- Seals a plastic motor cap on the side of a robot's cast forearm against dust and splashes (IP54).
- Datum: the lower front corner of the opening that it surrounds; u backward, v up.
- Opening: u = 0 to 90, v = 0 to 57 mm, corners of 4 mm radius.
- Cap: its rim is 2.5 mm wide and follows a rectangle from u = -22 to 96 and v = -11.5 to 62.5. The upper front corner has 24 mm radius.
- The casting round the opening is left as cast, uneven by up to 1 mm. The gap between it and the cap's rim is 4 mm.
- One M4 screw in the middle of the cap provides all the pressure.
- The cap slides in from the side, so the gasket must not shift.
- Two per robot: 800 a year.

A rough face and a single screw rule out firm rubber, which would need far more pressure. Closed-cell foam gives way easily and still keeps water out.

It is 6 mm thick and is squeezed to 4 mm, a third of its height. Where the casting lies 1 mm low, 1 mm of squeeze is left.

The outline is 119 x 75 mm, with the cap's 24 mm corner, and runs 1 mm past the rim at the lower and rear edges. The window matches the opening. This leaves a band between 5.5 mm and 22 mm wide, so the 2.5 mm rim lands on foam all round.

The foam comes as self-adhesive sheet: it is stuck to the casting first and stays there while the cap slides in. Laser cutting needs no tool for 800 pieces.

The model, in CadQuery:

```python
"""Cap gasket. x runs backward and y up, like u and v; the opening's lower front corner is at x = -426, y = 29.5. The face at z = 0 sticks to the casting."""

import cadquery as cq


def panel(u0, u1, v0, v1, thickness):
    return cq.Workplane("XY", origin=(u0, v0, 0)).box(u1 - u0, v1 - v0, thickness, centered=False)


ROOT_WEB = 328
TUNNEL_END = 448
TUNNEL_Z = (25, 92)
TUNNEL_MOUTH = (22 - TUNNEL_END, -ROOT_WEB - 8, 29.5, 86.5)  # the mouth has a land all round for the cap's gasket
CAP_HEEL = -ROOT_WEB - 2
TUNNEL_R = 24
CAP_Z = (18, TUNNEL_Z[1])
CAP_EDGE = 5
CAP_LAND = (-TUNNEL_END, CAP_HEEL + 1, CAP_Z[0] - 1, CAP_Z[1])
GASKET_T = 6  # the cap squeezes it to 4, which takes up the cast face

window = panel(*TUNNEL_MOUTH, GASKET_T).edges("|Z").fillet(4)

result = (
    panel(*CAP_LAND, GASKET_T)
    .edges("|Z and >X").fillet(3)
    .edges("|Z and <X and <Y").fillet(CAP_EDGE)
    .edges("|Z and <X and >Y").fillet(TUNNEL_R)
    .cut(window)
)
```
